- A robot arm that swings out of control must be caught at the end of its travel. This part stands in the base and is hit by a lug on the swinging body, 133 mm from the axis.
- Datum: the floor of a pocket in the cast base. Below it is a blind bore, 18 mm across and 30 mm deep. The pocket is 28 mm deep, 20 mm wide and 56 mm long in the direction of the blow.
- Above the pocket, from 28 to 44 mm, the part carries a polyurethane sleeve of 12 mm nominal bore and 19 mm outside diameter, which the lug meets.
- The drive can press with 2.5 kN, which must leave no mark.
- A crash brings about 195 J, from either side. The part may be spent, but must not break off. The lug itself breaks at about 33 kN.
- 3,000 a year.

The energy has to go somewhere, and a stiff pin would send it into the lug. So this pin is meant to bend. I turn it from 42CrMo4 and temper it to 32 HRC, which keeps it tough enough to fold without snapping.

A 13 mm neck stands free in the pocket. Its plastic moment is 13³/6 × 900 MPa = 330 N m. The sleeve's middle is 31 mm above the narrow part's lower end, so it yields at about 10.6 kN, a third of what the lug bears. Bent through 35° it absorbs 330 × 0.61 = 201 J. That barely covers the crash and has to be tested.

Under the drive's 2.5 kN the neck sees 78 N m / 216 mm³ = 360 MPa and springs back.

A cone leads from the shank into the neck, to avoid a sharp corner at the bend. The head is 12 mm, so the neck's end forms a small shoulder under the sleeve. The 17.95 mm shank is bonded into its bore.

The part in FreeCAD (millimetres):

```python
"""Stop pin."""

import FreeCAD as App
import Part
from FreeCAD import Vector

STOP_PIN_D = 12
STOP_NECK_D = 13
STOP_NECK_L = 28
STOP_SHANK_D = 18
STOP_SHANK_L = 30
BUFFER_1_L = 16
LEAD_IN = 0.5
GLUE = 0.05


def step_up(d, z, lead=LEAD_IN):
    """The chamfered lower end of a diameter."""
    return [(d / 2 - lead, z), (d / 2, z + lead)]


def step_down(d, z, lead=LEAD_IN):
    """The chamfered upper end of a diameter."""
    return [(d / 2, z - lead), (d / 2 - lead, z)]


STOP_PIN_L = STOP_NECK_L + BUFFER_1_L
STOP_PIN_OUTSIDE = [*step_up(STOP_SHANK_D - GLUE, -STOP_SHANK_L), ((STOP_SHANK_D - GLUE) / 2, 0), (STOP_NECK_D / 2 + 1, 1.5), (STOP_NECK_D / 2, 5), (STOP_NECK_D / 2, STOP_NECK_L),
                    (STOP_PIN_D / 2, STOP_NECK_L), *step_down(STOP_PIN_D, STOP_PIN_L)]
outside = STOP_PIN_OUTSIDE
inside = [(0, -STOP_SHANK_L), (0, STOP_PIN_L)]

points = [Vector(r, 0, z) for r, z in outside + inside[::-1]]
profile = Part.Face(Part.makePolygon(points + points[:1]))
piece = profile.revolve(Vector(0, 0, 0), Vector(0, 0, 1), 360)

result = piece
Part.show(result)
```
